Two angular contact bearings, 22 mm outside with inner rings of 12.5, sit in a pocket in a drive bracket and stand 4 mm out of it. Something has to clamp their outer rings against up to 700 N of upward screw thrust without touching anything that turns. Heights count from the bracket's top: a rotating spacer, 11.5 mm across, runs from 4 to 8 mm, with a 17 mm locknut above it. The bracket has four M3 threads, 6.5 deep, on a 24 mm square about the screw's axis, and a tunnel 40 mm wide encloses it all. We need 200 a year.

The cap must press the bearings, not the bracket. Its recess is 3.4 mm deep over rings that stand out 4, so it stays 0.6 mm off the bracket and all the screw force goes into the outer rings.

The recess is bored 22.02 mm, to centre on the upper ring. A further 0.5 mm relief, 18 mm across, keeps the cap off the inner ring, and a 12.5 mm bore clears the spacer by 0.5 mm all round. At 6.5 mm thick, the cap's top lies 7.1 mm above the bracket, 0.9 under the locknut.

A stalled drive puts 700/4 = 175 N on each M3 screw. The outline is a 34 mm square with 3 mm corners, leaving 3 mm to each tunnel wall. I mill it from 6061-T6 flat bar and bore the recess. It is anodised, but the recess is masked to keep its fit.

CAD program (OpenSCAD, mm):

```openscad
// Bearing cap. It stands just off the bracket, so that its screws clamp the outer rings.
// z = 0 is the cap's underside, 0.6 above the bracket's top.

$fn = 96;

CLEAR_M3 = 3.4;
EDGE_BREAK = 0.4;
LEAD_IN = 0.6;
CORNER_R = 3;
BRACKET_Z = 275;
BRACKET_T = 12.7;
BRACKET_TOP = BRACKET_Z + BRACKET_T;
THRUST_BEARING = [8, 12.5, 22, 7];
THRUST_POCKET = 10;
THRUST_RELIEF_D = 18;
THRUST_Z = BRACKET_TOP - THRUST_POCKET;
CAP_SIDE = 34;
CAP_T = 6.5;
CAP_HOLES = 24;
CAP_BORE = 12.5;
CAP_GAP = 0.6;
CAP_RELIEF = 0.5;
SEAT_PLAY = 0.02;  // of an outer ring that slides in its seat
SPACER_Z = THRUST_Z + 2 * THRUST_BEARING[3];
CAP_RECESS = SPACER_Z - BRACKET_TOP - CAP_GAP;
eps = 0.01;

// Places its children at the corners of a bolt square.
module square_of(side) {
    for (x = [-side / 2, side / 2], y = [-side / 2, side / 2])
        translate([x, y, 0]) children();
}

// A hole up from z = 0, open at the bottom.
module drill(d, depth) {
    translate([0, 0, -eps]) cylinder(d = d, h = depth + eps);
}

// A seat with a lead-in at its mouth.
module bore(d, depth) {
    drill(d, depth);
    translate([0, 0, -eps])
        cylinder(r1 = d / 2 + LEAD_IN + eps, r2 = d / 2, h = LEAD_IN + eps);
}

// A rounded square plate with chamfered outlines at the bottom and the top.
module plate() {
    hull() square_of(CAP_SIDE - 2 * CORNER_R) {
        cylinder(r = CORNER_R - EDGE_BREAK, h = CAP_T);
        translate([0, 0, EDGE_BREAK])
            cylinder(r = CORNER_R, h = CAP_T - 2 * EDGE_BREAK);
    }
}

module cap() {
    difference() {
        plate();
        drill(CAP_BORE, CAP_T + eps);
        bore(THRUST_BEARING[2] + SEAT_PLAY, CAP_RECESS);  // centres on the upper outer ring
        drill(THRUST_RELIEF_D, CAP_RECESS + CAP_RELIEF);
        square_of(CAP_HOLES) drill(CLEAR_M3, CAP_T + eps);
    }
}

cap();
```
